A 60 mm mecanum wheel holds eight rollers between two identical side plates, and twenty plates of this hand are needed a year. From the wheel's axis and mid-plane, the plate's inner face lies 14.3 mm out; it is centred by a 15.6 mm spigot, 1 mm high, and clamped by three M3 bolts on a 22.5 mm circle. The rollers' M2 axles pass 24 mm from the axis at 45° to it, and seen from outside they lean counter-clockwise towards the viewer. Each axle clamps the plate square against the end of a 3 mm spacer tube, 15.55 mm from the roller's middle. The plate must stay inside the wheel's outline, and 25 N, just over the robot's weight, can stand on one roller's end.

Eight seats at 45° would be slow to mill. In sheet they are eight tabs, cut by laser with the rest of the star and bent 45° inwards. Each tab then lies square to its axle, so the nut clamps it flat on the tube.

Aluminium 5052-H32 bends well at an inside radius equal to its 1.2 mm thickness. A round relief, 1.8 mm wide, ends each bend on its inner side so that the sheet doesn't tear. The tab narrows to a 2.7 mm radius round its 2.2 mm hole, which keeps it inside the 60 mm outline.

The weakest place is the arm's neck, 5.6 mm wide. If one neck took 25 N alone, the stress would be 25 × 3.9 / 1.3 out of plane plus 25 × 6 / 6.2 in plane, about 100 MPa, half of yield. The 15.8 mm bore slips over the spigot. The same plate, turned over, serves the wheel's other side.

The model, in CadQuery:

```python
"""Right-hand plate. z = 0 is its inner face, 14.3 mm from the wheel's mid-plane, and z points away from that plane."""

import math
import cadquery as cq

WHEEL_D = 60
WHEEL_W = 31
ROLLERS = 8
ROLLER_SLANT = 45
ROLLER_D = 12
ROLLER_RING = (WHEEL_D - ROLLER_D) / 2
SLEEVE_L = 30
WASHER_T = 0.3
END_PLAY = 0.5
PLATE_T, BEND_R, PLATE_BORE = 1.2, 1.2, 15.8
TAB_SPAN = SLEEVE_L / 2 + WASHER_T + END_PLAY / 2
TAB_IN, TAB_OUT, TAB_TIP_R, TAB_HOLE = 18.3, 26, 2.7, 2.2
ARM_CORNER, RELIEF_W, RELIEF_AT = (25.7, 4.9), 1.8, 4.9
CENTRE_W = WHEEL_W - 2 * PLATE_T
HUB_BOLTS, HUB_CIRCLE, HUB_HOLE = 3, 22.5, 3.2
SLANT = math.radians(ROLLER_SLANT)
BEND_AT = (TAB_SPAN - CENTRE_W / 2 * math.cos(SLANT)) / math.sin(SLANT) - BEND_R * math.tan(SLANT / 2)
TAB_REACH = (CENTRE_W / 2 - TAB_SPAN * math.cos(SLANT)) / math.sin(SLANT) - BEND_R * math.tan(SLANT / 2)


def polar(radius, degrees, centre=(0, 0)):
    return (centre[0] + radius * math.cos(math.radians(degrees)), centre[1] + radius * math.sin(math.radians(degrees)))


def turned_by(point, degrees):
    x, y = point
    return polar(math.hypot(x, y), math.degrees(math.atan2(y, x)) + degrees)


def tangent_point(point, centre, radius, side):
    """Where a line from the point touches the circle."""
    away = cq.Vector(*point) - cq.Vector(*centre)
    return polar(radius, math.degrees(math.atan2(away.y, away.x) + side * math.acos(radius / away.Length)), centre)


HUB_HOLES = [polar(HUB_CIRCLE / 2, k * 360 / HUB_BOLTS) for k in range(HUB_BOLTS)]


def plate_outline(hand):
    """The flat star of a wheel plate, up to where its tabs begin to bend."""
    step, heel = 360 / ROLLERS, (TAB_IN - RELIEF_W, RELIEF_AT)
    arm = [turned_by(heel, -step), ARM_CORNER, (TAB_OUT, BEND_AT), (TAB_IN, BEND_AT), (TAB_IN, RELIEF_AT)]
    relief = [(TAB_IN - RELIEF_W / 2, RELIEF_AT - RELIEF_W / 2), heel]
    sketch = cq.Workplane("XY").moveTo(arm[0][0], hand * arm[0][1])
    for k in range(ROLLERS):
        for x, y in arm[1:]:
            sketch = sketch.lineTo(*turned_by((x, hand * y), hand * k * step))
        sketch = sketch.threePointArc(*[turned_by((x, hand * y), hand * k * step) for x, y in relief])
    return (
        sketch.close()
        .moveTo(0, 0)
        .circle(PLATE_BORE / 2)
        .pushPoints(HUB_HOLES)
        .circle(HUB_HOLE / 2)
    )


def tab_outline(hand):
    """A tab beyond its bend, with the hole for the roller's axle."""
    eye = (ROLLER_RING, hand * TAB_REACH)
    outer, inner = tangent_point((TAB_OUT, 0), eye, TAB_TIP_R, hand), tangent_point((TAB_IN, 0), eye, TAB_TIP_R, -hand)
    return (
        cq.Workplane("XY", origin=(0, hand * BEND_AT, 0))
        .moveTo(*inner)
        .lineTo(TAB_IN, 0)
        .lineTo(TAB_OUT, 0)
        .lineTo(*outer)
        .threePointArc(polar(TAB_TIP_R, hand * 90, eye), inner)
        .close()
        .moveTo(*eye)
        .circle(TAB_HOLE / 2)
    )


hand = 1

bend_axis = (0, hand * BEND_AT, -BEND_R), (-hand, hand * BEND_AT, -BEND_R)
bend = (
    cq.Workplane("XZ", origin=(0, hand * BEND_AT, 0))
    .moveTo(TAB_IN, 0)
    .rect(TAB_OUT - TAB_IN, PLATE_T, centered=False)
    .revolve(ROLLER_SLANT, (0, -BEND_R), (-hand, -BEND_R))
)
tab = bend.union(tab_outline(hand).extrude(PLATE_T).rotate(*bend_axis, ROLLER_SLANT))

plate = plate_outline(hand).extrude(PLATE_T)
for k in range(ROLLERS):
    plate = plate.union(tab.rotate((0, 0, 0), (0, 0, 1), k * 360 / ROLLERS))

result = plate
```
